This bracket carries a gripper ahead of a small robot car. Datum: car centreline, in the face between bracket and gripper, at the height of its two fixing points. y is rearward, z up, mm.

- Gripper: a flat face at y 0 with sockets 4.9 across and 2.5 deep at x ±16. Screws of 2.2 × 9.5 come through 2.5 holes from the front, heads 4 ahead of the face.
- Deck: top at z 10.5, M3 threads at (±17.5, 23.3). Its nose fills x ±13.2, from y 7.3 back at z 8.9 to 16.3, and from y 9.3 back at z 2.9 to 8.9. Beside the nose the deck's edge runs outward and back at 45° from (±13.2, 11.3).
- Card board: underside at z 16.5, held by the same M3 screws.
- Front wheels: 37 across, axle at y 19.8, z -20, from x 14 outward. Do not touch them.
- Loads: an upward knock of 10 N on a fingertip 43 ahead of the face; 20 N rearward when bricks are pressed on.
- Falls from 0.7 m. Two mould slides at most.
- 5,000 a year.

The gripper's fixing points lie 10.5 mm below the deck, with the wheels close behind. So the bracket is a cross bar, 8.6 mm high and up to 9 mm deep, with two arms that climb behind it and run back over the deck. The bar's back slopes forward toward its lower edge to clear the wheels.

Two short pins, 4.6 mm across and 2.3 mm long, locate the gripper within 0.15 mm each way. The screws have the same play in their holes, so they share the shear if a knock shifts the joint. Pins as long as the sockets are deep, 2.5 mm, could hold the faces apart, so these end 0.2 mm short.

Each arm ends in an eye that rises 6 mm above the deck. The card board rests on it, and one M3 screw holds both.

Knocks decide the material: PA6, injection moulded, with one slide for the front face. The bar is cored from below between the arms, to walls of about 1.8 mm. Its ends stay solid, about 3.4 mm thick round the screws and more at the arms' feet, so cut the first mouldings open there and look for voids. The arms are about 6.4 × 3 mm over the deck. They bend most at the eyes, 62 mm behind the tip, where 10 N shared equally gives 310 N mm/9.5 mm³ = 33 MPa in each. A knock on a finger swung wide loads one arm more; that needs a test.

An upward knock stretches the inside corner where each leg meets its arm. There 5 N × 54.5 mm gives 29 MPa even before the notch adds to it. A sharp corner could triple that, to more than PA6 bears. A radius of 1 mm, a third of the arm's thickness, holds it to about 1.5 times, or 44 MPa; watch these corners in that test too. The legs' backs stand at y 10.5, so that the radius ends at y 11.5, just ahead of the deck's edge.

The model, in CadQuery:

```python
"""Gripper mount. The origin lies in its front face, at the height of the two pilots."""

import math
import cadquery as cq

DRAFT = 1
DEEP_DRAFT = 0.6  # on tall walls that locate something
BRICK_PITCH = 8
TAP_PILOT = 1.7
LEAD_IN = 0.3
DECK_TOP = 49
DECK_X = 28
INSERT_AT = 2 * BRICK_PITCH
MOUNT_SCREW_X = 17.5
BOSS_X = 2 * BRICK_PITCH
BOSS_Z = 38.5
MOUNT_Y = -39.3  # the face between mount and gripper, from the car's middle
BAR_H, BAR_L, NOTCH_W = 8.6, 9, 10
ARM_X, ARM_W, ARM_T, LEG_Y = 16.7, 6.6, 3, 10.5
LEG_R = 1  # inside corner of leg and arm, which a knock stretches; it ends ahead of the deck's edge
EYE_D, EYE_HOLE = 8, 3.4  # the card board is clamped on the arms' eyes
PILOT_D = 4.6
PILOT_L = 2.3  # 0.2 short of the gripper's sockets, so that the faces meet
CARD_GAP = 6


def lean(height, angle=DRAFT):
    return abs(height) * math.tan(math.radians(angle))


def arm_plan():
    """Plan of the mount's two arms, from its front face to the deck's inserts."""
    return (
        cq.Sketch()
        .push([(ARM_X, screw_y / 2), (-ARM_X, screw_y / 2)])
        .rect(ARM_W, screw_y)
        .reset()
        .push(eyes)
        .circle(EYE_D / 2)
        .reset()
        .clean()
    )


def across(points):
    """A prism over the full width of the deck, from its (y, z) profile."""
    return cq.Workplane("YZ", origin=(-DECK_X, 0, 0)).polyline(points).close().extrude(2 * DECK_X)


under, top = DECK_TOP - BOSS_Z, DECK_TOP - BOSS_Z + ARM_T
screw_y, half = -INSERT_AT - MOUNT_Y, BAR_H / 2
eyes = [(MOUNT_SCREW_X, screw_y), (-MOUNT_SCREW_X, screw_y)]

knee_y = LEG_Y - ARM_T + lean(top - 7)
side = (
    across([
        (BAR_L - 3, 0),
        (BAR_L - 0.5, 0),
        (LEG_Y - lean(under - 3), 3),
        (LEG_Y, under),
        (2 * screw_y, under),
        (2 * screw_y, top),
        (knee_y, top),
        (LEG_Y - ARM_T, 7),
        (BAR_L - 3, half - 0.5),
    ])
    .edges(cq.selectors.NearestToPointSelector((0, LEG_Y, under)))
    .fillet(LEG_R)
    .edges(cq.selectors.NearestToPointSelector((0, knee_y, top)))
    .fillet(2.2)
)
arms = cq.Workplane("XY").placeSketch(arm_plan()).extrude(top, taper=DEEP_DRAFT).intersect(side)

# draft on the back, which also clears the wheels
back = across([
    (-1, -half - 1),
    (BAR_L - 0.8, -half - 1),
    (BAR_L, 0),
    (BAR_L - 0.1, half + 1),
    (-1, half + 1),
])
mount = cq.Workplane("XZ").slot2D(2 * BOSS_X + BAR_H, BAR_H).extrude(-BAR_L).intersect(back)

# bead along the back
bead = (
    cq.Workplane("XY", origin=(0, BAR_L - 0.9, half))
    .rect(2 * ARM_X - ARM_W + 1, 1.5)
    .extrude(0.8)
)
mount = mount.union(bead).union(arms)

# notch in the middle
notch = (
    cq.Workplane("XY", origin=(0, BAR_L / 2, half - 3))
    .rect(NOTCH_W, BAR_L + 2)
    .extrude(5, taper=-DRAFT)
)
mount = mount.cut(notch)

# cored from below
for x, wide, roof in (
    (0, NOTCH_W, half - 3 - 1.8),
    (9.6, 5.4, half - 1.8),
    (-9.6, 5.4, half - 1.8),
):
    depth = half + roof
    grow = lean(depth)
    mouth = cq.Sketch().rect(wide + 2 * grow, BAR_L - 4 + 2 * grow).vertices().fillet(1 + grow)
    end = cq.Sketch().rect(wide, BAR_L - 4).vertices().fillet(1)
    core = (
        cq.Workplane("XY", origin=(x, BAR_L / 2 - 0.2, -half))
        .placeSketch(mouth, end.moved(cq.Location(cq.Vector(0, 0, depth))))
        .loft()
    )
    mount = mount.cut(core)

pilots = (
    cq.Workplane("XZ")
    .pushPoints([(BOSS_X, 0), (-BOSS_X, 0)])
    .circle(PILOT_D / 2)
    .extrude(PILOT_L)
    .faces("<Y")
    .edges()
    .chamfer(LEAD_IN)
)
mount = mount.union(pilots)

# drafted blind holes in which tapping screws form their thread
pilot_mouths = cq.Workplane("ZX", origin=(0, -PILOT_L, 0)).pushPoints([(0, BOSS_X), (0, -BOSS_X)])
holes = pilot_mouths.circle((TAP_PILOT + 0.1) / 2).extrude(PILOT_L + BAR_L - 2, taper=DEEP_DRAFT)
mount = mount.cut(holes)
lead_ins = (
    cq.Workplane("ZX", origin=(0, -PILOT_L, 0))
    .pushPoints([(0, BOSS_X), (0, -BOSS_X)])
    .circle((TAP_PILOT + 0.05) / 2 + LEAD_IN)
    .extrude(LEAD_IN, taper=45)
)
mount = mount.cut(lead_ins)

posts = (
    cq.Workplane("XY", origin=(0, 0, top))
    .pushPoints(eyes)
    .circle((EYE_D - 0.3) / 2)
    .extrude(under + CARD_GAP - top)
)
eye_holes = (
    cq.Workplane("XY", origin=(0, 0, under))
    .pushPoints(eyes)
    .circle((EYE_HOLE - 0.1) / 2)
    .extrude(CARD_GAP, taper=-DEEP_DRAFT)
)
mount = mount.union(posts).cut(eye_holes)

result = mount
```
